This piece is the shelf on which a laser scanner stands, in a slot across the front of a robot's sheet-steel body. Distances run back from the body's front face and sideways from its centre line.

- Body: 1.5 mm steel, 357 wide inside, with inside front corners of 16.5 radius. The shelf's top is level with the slot's lower edge, and the shelf is joined to the body for good.
- Behind the scanner a 1.5 mm steel wall stands on the shelf. Its middle, 60 wide, is 118 back; from there it sweeps rearward at 40 degrees to both sides.
- Scanner: 110 g, flange 78 across, centred 60 back. Four M3 screws come from above on a 64 circle, at 45 degrees to the centre line.
- Its cable leaves downward at its centre, with a plug up to 16 across.
- Mist settles here. Yearly need: 500.

With 110 g to carry, the shelf is governed by its joints. It is the same 1.5 mm mild steel as body and wall, so all three can be TIG welded and then coated together. It stays flat: a laser-cut outline with no bends.

The front corners follow the body's inside radius. The front edge and both side edges stand 0.3 mm clear of the body, with corners of 16.2 radius, so the shelf is 356.36 wide. At 356.96, just like the body's inside, and touching the front wall too, it would have no play, and a body folded a few tenths too narrow wouldn't take it. The weld fills that gap. The rear edge follows the wall but runs 8 mm further back. Behind the wall's own thickness that leaves a land of 6.5 mm at the middle and about 4.6 along the slanted parts, enough to place the wall and weld it.

Four 4.2 mm holes take M3 clinch nuts from below, since the sheet is too thin for threads and nobody reaches under it later. An 18 mm hole at the scanner's centre passes the plug. The flange covers that hole, but doesn't seal it, and settled mist would creep under it into the body. So the scanner is set on a ring of silicone sealant round the hole, inside the screws, with a drop on each screw's thread. A seam sealer closes the gaps between the weld's stitches.

The part in CadQuery (millimetres):

```python
"""Slot floor, the shelf under the scanner.

x = 0 is the body's centre line, y = -270 its front face, with +y to the rear, and z = 0 the shelf's underside.
"""

import math
import cadquery as cq


def tan(degrees):
    return math.tan(math.radians(degrees))


def cos(degrees):
    return math.cos(math.radians(degrees))


def sin(degrees):
    return math.sin(math.radians(degrees))


def ring(d, count, start=0):
    return [(d / 2 * cos(start + 360 * k / count), d / 2 * sin(start + 360 * k / count)) for k in range(count)]


SKIN = 1.52
CLINCH = {3: (4.2, 6.3, 1.5), 4: (5.4, 7.9, 2), 5: (6.4, 8.7, 2), 6: (8.7, 11, 4)}  # self-clinching nuts: hole, body, height
GROMMET_HOLE = 18
BASE_W, BASE_L = 360, 540
CORNER_R = 18
SLOT_PLAY = 0.3  # at the front and at each side, since the folded body may come out narrow; the weld fills it
NOSE_W, NOSE_Y = 60, -152
HALF_W = BASE_W / 2
FRONT_Y = -BASE_L / 2
WEDGE_ANGLE = 40
LIDAR_Y = -210
LIDAR_HOLES = ring(64, 4, 45)


def wedge(x, behind=0):
    """The y of the slot's rear wall at x."""
    return NOSE_Y + behind + max(abs(x) - NOSE_W / 2, 0) * tan(WEDGE_ANGLE)


def slot_outline(front):
    inner = HALF_W - SKIN - SLOT_PLAY
    return [(-inner, front), (inner, front), *((x, wedge(x, 8)) for x in (inner, NOSE_W / 2, -NOSE_W / 2, -inner))]


result = (
    cq.Workplane("XY")
    .polyline(slot_outline(FRONT_Y + SKIN + SLOT_PLAY))
    .close()
    .extrude(SKIN)
    .edges("|Z and <Y")
    .fillet(CORNER_R - SKIN - SLOT_PLAY)
    .faces(">Z")
    .workplane(origin=(0, LIDAR_Y, 0))
    .hole(GROMMET_HOLE)
    .pushPoints(LIDAR_HOLES)
    .hole(CLINCH[3][0])
)
```
